- Safety catch inside a push button on a clamp jaw. Across the bar it must block the button; after a quarter turn it must pass a push on to the pin carrier.
- Datum: button axis, z up from the bar's middle plane, angles from the bar's direction.
- Button: underside z 16, top z 18, hole 17.3 mm, inside diameter 28.6 mm. Two 5 mm legs at radius 12.2, at ±90 degrees.
- Notches in the underside at radius 11.3, at 45 degrees and every 90 from there; 2.15 mm across, 0.5 mm deep.
- Fixed ledge at z 5, under radius 12 at -22 and 158 degrees.
- Carrier's push rods, 4 mm, top at z 5, radius 12, at 68 and 248 degrees.
- A spring, 13 mm across, pushes up at z 17 with 5 N.
- Turned by finger and thumb, perhaps in gloves; 100,000 a year.

Two feet do both jobs. They are 3 mm across at radius 12 and end at z 5.6. In the locked position they stand over the ledge, so neither knob nor button goes down by more than 0.6 mm. A quarter turn puts them over the push rods, and a push then moves the carrier.

The 0.6 mm is needed: the detent pips are 0.4 mm high, and the knob must dip by that much to ride out of the notches. The spring lifts it back.

Two lugs, 2 mm thick and 13.8 mm in radius, bear under the button. Each spans 66 degrees, so its sides meet the button's legs at both ends of the 90-degree turn, and no other stop is needed.

A 4 mm fin stands 9.5 mm above the button, enough to grip, and shows the position at a glance. ABS suits this load and moulds in a straight pull, with feet and spring seat formed by the core.

CAD program (CadQuery, mm):

```python
"""Lock knob."""

from math import asin, cos, degrees, radians, sin, tan
import cadquery as cq

CORE_DRAFT = 0.6
SLEEVE_HALF = 5
BUTTON_TOP = 18
BUTTON_WALL = 2
KNOB_D, KNOB_TOP, FIN_T, FIN_R, FIN_TOP = 17, 18.3, 4, 3, 27.5
LEG_Y = 12.2
LEG_D = 5
FOOT_R = 12
FOOT_D = 3
FOOT_TURN = -22
LUG_R = 13.8
LUG_T = 2
LOCKED = -45
PIP_R, PIP_D, PIP_H, PIP_SLOPE, KNOB_PLAY = 11.3, 2, 0.4, 50, 0.6  # detent: pips on the lugs drop into the button's ceiling at both ends of the turn
CEILING = BUTTON_TOP - BUTTON_WALL
BUTTON_SPRING, BUTTON_SPRING_Z = (0.8, 13, 2, 17, 12.8), 4.2


def post(d, z0, z1, at=(0, 0), angle=CORE_DRAFT, edge=0):
    """A round boss or a cored hole."""
    height = abs(z1 - z0)
    cone = cq.Solid.makeCone(
        d / 2,
        d / 2 - height * tan(radians(angle)),
        height,
        cq.Vector(at[0], at[1], z0),
        cq.Vector(0, 0, 1 if z1 > z0 else -1),
    )
    feature = cq.Workplane(obj=cone)
    return feature.faces(">Z").edges().fillet(edge) if edge else feature


def around(radius, turn, count=2):
    """Places evenly round the z axis."""
    return [(radius * cos(radians(turn + k * 360 / count)), radius * sin(radians(turn + k * 360 / count))) for k in range(count)]


lug = 45 - degrees(asin(LEG_D / 2 / LEG_Y))  # the lugs meet the button's legs at both ends of a quarter turn

# the fin, blended into the knob's top
knob = (
    cq.Workplane("XZ")
    .moveTo(FIN_T / 2 + FIN_R, KNOB_TOP - 0.1)
    .radiusArc((FIN_T / 2, KNOB_TOP + FIN_R), 1.1 * FIN_R)
    .lineTo(FIN_T / 2 - 0.3, FIN_TOP + 1)
    .lineTo(-FIN_T / 2 + 0.3, FIN_TOP + 1)
    .lineTo(-FIN_T / 2, KNOB_TOP + FIN_R)
    .radiusArc((-FIN_T / 2 - FIN_R, KNOB_TOP - 0.1), 1.1 * FIN_R)
    .close()
    .extrude(KNOB_D / 2, both=True)
    .intersect(post(KNOB_D - 0.6, KNOB_TOP - 1, FIN_TOP, angle=3, edge=FIN_R))
    .union(post(KNOB_D, CEILING, KNOB_TOP, edge=0.4))
)

# flange and lugs, which the spring presses against the button
flange = cq.Workplane(origin=(0, 0, CEILING)).circle(KNOB_D / 2 + 0.9).extrude(-LUG_T)
lug_x, lug_y = LUG_R * cos(radians(lug)), LUG_R * sin(radians(lug))
sector = (
    cq.Workplane(origin=(0, 0, CEILING))
    .moveTo(0, 0)
    .lineTo(lug_x, -lug_y)
    .threePointArc((LUG_R, 0), (lug_x, lug_y))
    .close()
    .extrude(-LUG_T)
)
for turn in (LOCKED, LOCKED + 180):
    flange = flange.union(sector.rotate((0, 0, 0), (0, 0, 1), turn))
knob = knob.union(flange)

for at in around(PIP_R, LOCKED):
    knob = knob.union(post(PIP_D, CEILING, CEILING + PIP_H, at, PIP_SLOPE))
for at in around(FOOT_R, FOOT_TURN):
    knob = knob.union(post(FOOT_D, CEILING - 1, SLEEVE_HALF + KNOB_PLAY, at))
knob = knob.cut(post(BUTTON_SPRING[1] + 0.6, CEILING - LUG_T - 1, BUTTON_SPRING_Z + BUTTON_SPRING[4]))  # the spring's seat

result = knob
```
